When a fuse link melts, this small lever must throw the link's 6.5 mm copper leader out of the fuse tube and unlatch the holder so that it can drop; 30,000 a year are needed, for decades outdoors. It turns on a 5.9 mm shaft between walls 25 mm apart, and measured from that shaft the leader comes down from a tube 44 mm ahead, passes under the lever with a 39 mm arm and rises behind it to a clamp, so that its pull there lifts the tail with a 16 mm arm, while a 4 mm latch bar, 25 mm long and on a 19 mm wide finger, lies 9.5 mm ahead and 8.1 mm above and pushes forward with about 80 N. A torsion spring round the shaft, 11.8 mm across and 19 mm long, presses the lever's front down with 0.61 N m, the lever must stop after 70 degrees against a ceiling that lies 9.5 mm above the shaft and begins 7 mm behind it, and the link may carry 15 to 40 N.

The link should hold only a small part of the latch load, so the lever's hooks decide the design. They lean back 25 degrees over the bar, which brings the line of its push to 3.3 mm from the shaft, with 80 / cos 25 = 88 N along it. Spring and latch then turn the lever with 610 + 88 x 3.3 = 900 N mm. The leader holds the nose up with its 39 mm arm, but its run to the clamp lifts the tail with 16 mm, which leaves 39 - 16 = 23 mm. Without friction the link so carries 900 / 23 = 39 N, just within its 40 N; friction of the leader on the lever lowers this, but never below 900 / 39 = 23 N, if the lever is held up by hand while the leader is clamped. It must be, for when the leader itself hauls the lever up, friction loads the link instead: if the run to the clamp then pulls half as hard again as the link, the spring alone brings the link to 610 / (39 - 1.5 x 16) = 41 N. Upright hooks would bring the 39 N to (610 + 80 x 8.1) / 23 = 55 N.

The lever is pressed from one piece of 1.6 mm stainless steel, which needs no coating to wear at shaft and hooks. Its body is a channel open downward, 8.3 mm wide inside, that keeps the leader from slipping off sideways. The nose curves up so that the leader bends round it without a kink.

At the shaft the channel's sides turn up again as two ears, 24 mm across outside and 20.8 mm apart inside, with room for the spring and the finger. The tail reaches 12 mm behind the shaft and meets the ceiling at 70 degrees.

The model, in build123d:

```python
"""Flipper."""

from math import radians, tan
from build123d import *

PIVOT_HOLE = 6
OPENING_TOP = 13.5
FLIPPER_T, FLIPPER_TAIL, FLIPPER_STRAIGHT = 1.6, -12, 16
FLIPPER_CURVE, FLIPPER_NOSE = [(50, 18), (12, 26)], [(32.5, -8), (38, 1)]  # radius and angle of each arc, and the slant of the sides' ends
CHANNEL_W, CHANNEL_H, CHANNEL_BEND = 11.5, 5, 2
FLIPPER_W, EAR_R, EAR_FRONT, LATCH_PLAY = 24, 6, 16, 0.1
LATCH_X, LATCH_D, CATCH_H, CATCH_LEAN = 9.5, 4, 3, 25  # the hooks lean back over the latch bar, so the shaft and not the link bears most of its push
COIL_D = 10
COIL_WIRE = 1.8
COIL_SHIFT = 0.8  # its legs push the coil forward and up, against the shaft


def turned(point, angle):
    """A point of a side view, turned clockwise about the origin."""
    return Vector(point).rotate(Axis.Z, -angle)


def corner(point, radius):
    return point.X, point.Y, radius


def rounded(corners, plane=Plane.XZ):
    """A face from corners given as (x, y, radius)."""
    with BuildSketch(plane) as face:
        with BuildLine():
            Polyline([c[:2] for c in corners], close=True)
        make_face()
        for x, y, radius in corners:
            if radius:
                fillet(face.vertices().sort_by_distance((x, y))[0], radius)
    return face.sketch


LATCH_R = LATCH_D / 2 + LATCH_PLAY
FLIPPER_TOP, LATCH = COIL_SHIFT - (COIL_D + COIL_WIRE) / 2, Vector(LATCH_X, EAR_R + LATCH_R)
FLIPPER_Z, WING_BEND = FLIPPER_TOP - FLIPPER_T / 2, (FLIPPER_W - CHANNEL_W) / 4


def flipper_path():
    """The middle of the channel's web, from tail to nose."""
    with BuildLine(Plane.XZ) as path:
        run = Line((FLIPPER_TAIL, FLIPPER_Z), (FLIPPER_STRAIGHT, FLIPPER_Z))
        for radius, angle in FLIPPER_CURVE:
            run = JernArc(run @ 1, run % 1, radius, angle)
    return path.wire()


def flipper_section(x, ear_top=None):
    """The channel, open downward for the leader; at the shaft its sides turn up again as ears."""
    y, lip = (CHANNEL_W - FLIPPER_T) / 2, FLIPPER_TOP - CHANNEL_H
    with BuildSketch(Plane.YZ.offset(x)) as section:
        with BuildLine():
            FilletPolyline((-y, lip), (-y, FLIPPER_Z), (y, FLIPPER_Z), (y, lip), radius=CHANNEL_BEND + FLIPPER_T / 2)
            for side in (1, -1) if ear_top else ():
                wing = JernArc((side * y, lip), (0, -1), WING_BEND, side * 180)
                Line(wing @ 1, ((wing @ 1).X, ear_top))
        trace(line_width=FLIPPER_T)
    return section.sketch


def flipper_ear():
    """The corners of an ear and its hook, above the bend."""
    root, tip = (LATCH + turned((LATCH_R, along), -CATCH_LEAN) for along in (-LATCH_R * tan(radians(45 + CATCH_LEAN / 2)), CATCH_H))
    return [(-EAR_R, EAR_R, EAR_R), corner(root, 0.8), corner(tip, 0.8), (EAR_FRONT, tip.Y, 3), (EAR_FRONT, 0, 4), (EAR_R, FLIPPER_Z, 2)]


under = FLIPPER_TOP - CHANNEL_H - WING_BEND - FLIPPER_T
ear = rounded([(-EAR_R, under, 0), *flipper_ear(), (EAR_R, under, 0)])
heel, tip = FLIPPER_NOSE
nose = rounded([(*heel, 0), (*tip, 0), (2 * tip[0], heel[1], 0)])
wings, channel, path = flipper_section(-EAR_R, OPENING_TOP), flipper_section(FLIPPER_TAIL), flipper_path()
with BuildPart() as flipper:
    extrude(wings, EAR_R + EAR_FRONT, dir=(1, 0, 0))
    extrude(ear, FLIPPER_W, both=True, mode=Mode.INTERSECT)
    sweep(channel, path)
    extrude(nose, CHANNEL_W, both=True, mode=Mode.SUBTRACT)
    with Locations(Plane.XZ):
        Hole(PIVOT_HOLE / 2)

result = flipper.part
```
